An aluminium slide runs across a machine at up to 2.5 m/s and parks at either end, where an inductive switch must report it. Design the target that the switch sees. It goes on the slide's flat side face, which is 19.05 mm high. The M12 switch looks squarely at that face from 8.35 mm away, its axis 13 mm below the slide's top edge. It detects steel up to 4 mm off, and we set it to a 2 mm gap. With the target's middle as datum, the switch should stay on while the slide stands within 25 mm either way of its parking place. Nothing may stick out toward the switch. Each machine has two slides, so 60 a year are needed.

The gap fixes the thickness: 8.35 less 2 mm leaves 6.35 mm, a stock flat bar size. S235 gives the switch its full range, while the aluminium slide behind stays out of reach.

A window of 25 mm either way makes the flag 50 mm long. It is 19.05 mm high, like the slide's face, so it covers the whole 12 mm switch face, whose lower edge comes 19 mm below the top edge.

Two holes of 5.5 mm, 28 mm apart, are countersunk for M5 heads. The heads end flush, so nothing reaches into the 2 mm gap as the flag passes at speed. The bar is sawn, drilled, tumbled and zinc-plated.

The part in FreeCAD (millimetres):

```python
"""Switch flag."""

import FreeCAD as App
import Part
from FreeCAD import Vector

BOTH = (-1, 1)
LIGHT_PLATE = 6.35
CLEAR = {3: 3.4, 4: 4.5, 5: 5.5, 6: 6.6, 8: 9, 10: 11, 12: 13.5}
SINK = 2.24  # head of an ISO 10642 screw, in diameters
CARRIER_T = 19.05
FLAG_L = 50
FLAG_HOLE = 14

flag = Part.makeBox(FLAG_L, CARRIER_T, LIGHT_PLATE, Vector(-FLAG_L / 2, -CARRIER_T / 2, 0))
sink_radius = 5 * SINK / 2
for s in BOTH:
    top = Vector(s * FLAG_HOLE, 0, LIGHT_PLATE)
    down = Vector(0, 0, -1)
    flag = flag.cut(Part.makeCylinder(CLEAR[5] / 2, LIGHT_PLATE, top, down))
    # A 90 degree cone is as deep as its radius
    flag = flag.cut(Part.makeCone(sink_radius, 0, sink_radius, top, down))

result = flag
Part.show(result)
```
